A belt drive runs in an aluminium housing that is open on one side. This part closes the opening and comes off whenever the belt is changed.

Requirements, measured from the centre of the opening:
- The opening is a rebate 160 x 81 mm with 6.5 mm corner radii, 5.2 mm deep.
- Six M4 threads in its floor, at x = −54, −21 and 51 mm, y = ±33.5 mm.
- A notch in the housing, 10 mm wide, at x = −37.5 mm on the +y side, lets a screwdriver under the cover's edge. It reaches 3 mm in from the rebate's wall and 1.8 mm below its floor.
- A sponge seal, 1.5 mm thick when free, lies on the floor. Washers 1 mm thick at the screws limit its squeeze.
- A pulley turns 0.3 mm beyond the level of the rebate's floor.
- The unit may be stood on this side, so nothing may project from the housing.
- Dust and splashing water, IP54. No load except the seal's pressure.
- 500 a year.

With 1 mm of washer in a 5.2 mm rebate, 4.2 mm is left for the cover. A 4 mm sheet fills it and lies 0.2 mm below the housing's edge, so the unit stands on the housing and not on the cover.

It is a flat plate of 5052-H32, laser-cut, then drilled and countersunk in a jig and anodised. No bends or ribs are needed, since the only load is a soft seal.

The outline is 159.4 x 80.4 mm, which leaves 0.3 mm all round for the cut edge and the anodising. The six holes are 4.5 mm with 90° countersinks 9 mm across. These take 2.2 mm of the thickness, bring the heads flush with the surface and leave 1.8 mm of straight hole under them.

The model, in FreeCAD:

```python
"""Rear cover. The origin is on a pulley's axis, 43 mm to the +x side of the opening's centre; z = 0 is the outer face."""

import FreeCAD as App
import Part
from FreeCAD import Vector

CENTRES = 82.5  # between the axes of the belt's two pulleys
MOTOR_X = -CENTRES
CLEARANCE = {2: 2.4, 3: 3.4, 4: 4.5, 5: 5.5, 8: 9}
SUNK_HEAD = 2.24  # ISO 10642: head over thread
HOUSING_L = 163
HOUSING_W = 84
HOUSING_R = 8
HOUSING_X = MOTOR_X - HOUSING_W / 2 + HOUSING_L / 2
RIM = 1.5
COVER_T = 4
COVER_GAP = 0.3
COVER_SCREWS = [(x, y) for y in (33.5, -33.5) for x in (-97, -64, 8)]


def housing_block(height, inset=0):
    length = HOUSING_L - 2 * inset
    width = HOUSING_W - 2 * inset
    block = Part.makeBox(length, width, height, Vector(HOUSING_X - length / 2, -width / 2, 0))
    corners = [e for e in block.Edges if e.BoundBox.ZLength > height / 2]
    return block.makeFillet(HOUSING_R - inset, corners)


cover = housing_block(COVER_T, RIM + COVER_GAP)
head_r = SUNK_HEAD * 4 / 2
for x, y in COVER_SCREWS:
    cover = cover.cut(Part.makeCylinder(CLEARANCE[4] / 2, COVER_T, Vector(x, y, 0)))
    # 90 degree countersink, open at the outer face
    cover = cover.cut(Part.makeCone(head_r, 0, head_r, Vector(x, y, 0)))

result = cover
Part.show(result)
```
